A stacker's mast hangs and tilts on two of these, one each side. Measured outward from the inside face of a 20 mm mast plate with a 40.4 mm hole, the bearing's inner ring runs from 26 to 54 mm. It has a 40 mm bore and swivels, so the part needn't turn in it. The bearing's housing ends at 59 mm, and shims with a 40.1 mm bore fill the space between plate and ring. Inside the plate, an upright's edge lies 38 mm from the axis. The mast swings through 6° under a resultant of 25 kN on each side, and the housing is slid on from outside. Plan for 300 a year.

The pin stands out of its plate like a short cantilever. A plain 39.96 mm shank would have 0.44 mm of play in the hole, and the shims leave no room for a bead on the plate's outer face, so only a weld round its head would hold it. The bearing's middle is 40 mm from there, and 25 kN would bend the pin with 1 kN m. At 40 mm diameter that is 1,000,000 / 6,280 = 160 MPa. S355 is enough for the pin, and it welds to the plate without preheating, which a hardened pin wouldn't.

The weld would be the weak spot of such a pin. A 5 mm fillet round the head has a throat of 3.5 mm and would take 1,000,000 / 6,870 = 146 MPa in bending at every full lift. By the usual fatigue curve for fillet welds, it could crack after some 30,000 lifts. So the shank's first 18 mm are a seat turned to 42 p6, a press fit, and I ask the plate's designer to bore the hole to 42 H7 instead of 40.4 mm. The seat's outer end props the pin 22 mm from the bearing's middle, which leaves the weld 550,000 / 6,870 = 80 MPa at most. By the same curve it bears that about 180,000 times.

I turn it from bar in one piece. It is pressed into the plate from the inside and then welded. A 1 mm taper leads the seat in and ends 1 mm short of the plate's outer face, clear of the shims. From there the shank is 39.96 mm, an easy sliding fit in the bearing, and ends flush with the housing at 59 mm, with a short taper that leads the bearing on. A head 50 mm in diameter and 6 mm thick lies against the plate's inside face. It sets the pin's depth for welding and stops it from being pulled outward. Its rim stays 13 mm clear of the upright.

The part in FreeCAD (millimetres):

```python
"""Trunnion pin."""

import FreeCAD as App
import Part
from FreeCAD import Vector

CHEEK_Y = (356, 386)
OUTER_Y = (277, 327)


def turned(*corners):
    """Revolves corners (diameter, z) about Z."""
    points = [Vector(diameter / 2, 0, z) for diameter, z in corners]
    face = Part.Face(Part.makePolygon(points + points[:1]))
    return face.revolve(Vector(0, 0, 0), Vector(0, 0, 1), 360)


def make_trunnion_pin():
    """Its seat, 42 p6, is pressed into the plate's hole, 42 H7, and spares the weld round the head"""
    seat, end = 42.03, CHEEK_Y[1] - OUTER_Y[1]
    return turned((0, -6), (48, -6), (50, -5), (50, 0), (seat, 0), (seat, 18), (39.96, 19), (39.96, end - 1), (38, end), (0, end))


result = make_trunnion_pin()
Part.show(result)
```
